A small retainer is needed to stop pump pressure from pushing the spout valve off the pump's outlet in a bottle-top dispenser. It goes in from above by hand and comes out again for service.

Take the outlet's horizontal axis as datum. The outlet is a spigot of 7.08 mm with a groove 2.0 mm wide and 5.4 mm in diameter at its root. Round it is the valve's socket, 11 mm outside. Two slots through the socket, 2.1 mm wide and in line with the groove, run from top to bottom at 2.2 to 6.2 mm on either side of the axis.

A housing leaves 18 mm above the axis and 9 mm to each side. Below, a tube passes 7 mm under the axis.

Pressure can reach 2.5 bar on the spigot's full area. The retainer stays dry, apart from the odd trace of acid vapour, at 15 to 40 °C. The yearly quantity is 3,000.

The load is 0.25 MPa on 39.4 mm², or about 10 N along the spigot. A flat fork carries that in shear: its two legs cross from groove to socket over about 16 mm², which gives 0.6 MPa.

It is 1.8 mm thick, so it has 0.2 mm of play in the 2.0 mm groove. The legs stand 5.4 mm apart, the size of the groove's root. Just past the axis, barbs narrow the gap to 4.6 mm and catch behind the root. Each leg springs out 0.4 mm as its barb passes; at 1.6 mm thick and 7.1 mm from the head to the barb, that strains it by 1.5 x 1.6 x 0.4 / 7.1² = 1.9%. Polypropylene takes this repeatedly.

The tips flare to 6.4 mm to find the groove, and end 5.5 mm below the axis, 1.5 mm clear of the tube. The head is 11.4 mm wide, with its ends raised 0.6 mm above the top of the socket so that a nail can lift it. The flat shape moulds without slides.

The model, in OpenSCAD:

```openscad
// Clip.

$fn = 96;

CLIP_T = 2;
CLIP_ROOT = 5.4;
SOCKET_D = 11;

// A fork whose barbs catch behind the root of the outlet body's groove
// Drawn lying flat: the outlet's axis is Z, and up is +Y
y = CLIP_ROOT / 2;
z = SOCKET_D / 2;

half = [
    [y, z + 0.1], [y, -0.9], [y - 0.4, -1.5], [y - 0.4, -2.3], [y + 0.5, -z], [y + 1.6, -z],
    [y + 1.6, z + 0.6], [y + 3, z + 0.6], [y + 3, z + 2.6]
];

linear_extrude(height = CLIP_T - 0.2)
    polygon(concat(half, [for (i = [len(half) - 1 : -1 : 0]) [-half[i][0], half[i][1]]]));
```
